The back of a small motor is an open chamber with an angle sensor board in it. Close it against dust and fingers, to IP40. It must come off for service with a hex key.

The motor's end is 41.5 square with its corners cut by about 4.2. The chamber's mouth is 37.6 square, its corners rounded 3.3. Inside, beside the side walls, four bosses end flush with the mouth and carry M2.5 threads, 5.5 deep, at ±17.1 across and ±8.5 up from the centre. The tallest part on the board stays 0.8 below the mouth; the corners are free for 8 mm. It is the outermost end of the machine, so nothing should stick out to catch on. Quantity: 4,000 a year.

The cover only closes and takes knocks, so it is a plate 2.5 thick in die-cast A380, drilled and painted. Its outline follows the motor's end, 41.5 square with cut corners, and its edge has 3° of draft.

It must sit flush with the motor's sides, and countersunk screws alone centre loosely. Four round pilots, 6.3 across and 1.5 high, therefore drop into the chamber's rounded corners with 0.15 of play. They taper by 10°, which helps them find their place and leave the die. They are hollow, so the plate has no thick spots that would sink. Between them the inner face is flat and clears the board's tallest part by 0.8.

The four M2.5 screws are countersunk to 5.7, so their heads do not stand out at the machine's end.

The part in build123d (millimetres):

```python
"""Rear cover."""

from functools import cache
from math import radians, tan
from build123d import *

REAR_L = 22
BACK_T = 2.5
STOCK = 0.5
DRAFT, CORE_DRAFT, SLIM_DRAFT = 1.5, 3, 0.6
SUNK_HEAD = 5.7  # countersink for ISO 10642 M2.5
CLEAR = {2: 2.4, 2.5: 2.9, 3: 3.4, 4: 4.5}
MOTOR_W = 42
SHIELD_CORNER = 4.3
BOLT_GRID = 31
BOLTS = [(i * BOLT_GRID / 2, j * BOLT_GRID / 2) for i in (-1, 1) for j in (-1, 1)]
CHAMBER_W = 37.6
BACK_SCREWS = [(i * 17.1, j * 8.5) for i in (-1, 1) for j in (-1, 1)]
UP, DOWN = (Align.CENTER, Align.CENTER, Align.MIN), (Align.CENTER, Align.CENTER, Align.MAX)
CUT = Mode.SUBTRACT


def slope(degrees):
    return tan(radians(degrees))


def outline(points, plane=Plane.XY):
    """A polygon; a third number rounds that corner."""
    with BuildSketch(plane) as sketch:
        Polygon(*[p[:2] for p in points], align=None)
        for radius in sorted({p[2] for p in points if len(p) > 2}):
            corners = [Vector(p[:2]) for p in points if p[2:] == (radius,)]
            fillet([v for v in sketch.vertices() if any((Vector(v) - c).length < 1e-6 for c in corners)], radius)
    return sketch.sketch


def mirrored(half):
    """The whole outline from the half at positive x."""
    return [*half, *[(-p[0], *p[1:]) for p in reversed(half) if p[0]]]


def level(z):
    return Plane.XY.offset(z)


def octagon(width, corner, z=0):
    a, b = width / 2, width / 2 - corner
    return outline(mirrored([(b, -a), (a, -b), (a, b), (b, a)]), level(z))


def facing(origin, normal):
    return Plane(origin, z_dir=normal).location


def core(d, depth, draft=CORE_DRAFT):
    """A cored hole downward from each current location."""
    Cone(d / 2 - depth * slope(draft), d / 2, depth, align=DOWN, mode=CUT)


def boss(d, height, draft=DRAFT):
    """A drafted boss upward from each current location."""
    Cone(d / 2, d / 2 - height * slope(draft), height, align=UP)


@cache
def rear_cover_casting():
    shrink = (REAR_L + STOCK) * slope(SLIM_DRAFT)
    with BuildPart() as cover:
        extrude(octagon(MOTOR_W - 2 * shrink, SHIELD_CORNER - 0.1), BACK_T, dir=(0, 0, 1), taper=CORE_DRAFT)
        # Pilots for the chamber's corners
        with Locations(*[facing((x, y, 0), (0, 0, -1)) for x, y in BOLTS]):
            boss(CHAMBER_W - BOLT_GRID - 0.3, 1.5, 10)
            with Locations((0, 0, 1.5)):
                core(3, 1.5, 10)
    return cover.part


casting = rear_cover_casting()
with BuildPart() as cover:
    add(casting)
    with Locations(*[(x, y, BACK_T) for x, y in BACK_SCREWS]):
        CounterSinkHole(CLEAR[2.5] / 2, SUNK_HEAD / 2, BACK_T, 90)

result = cover.part
```
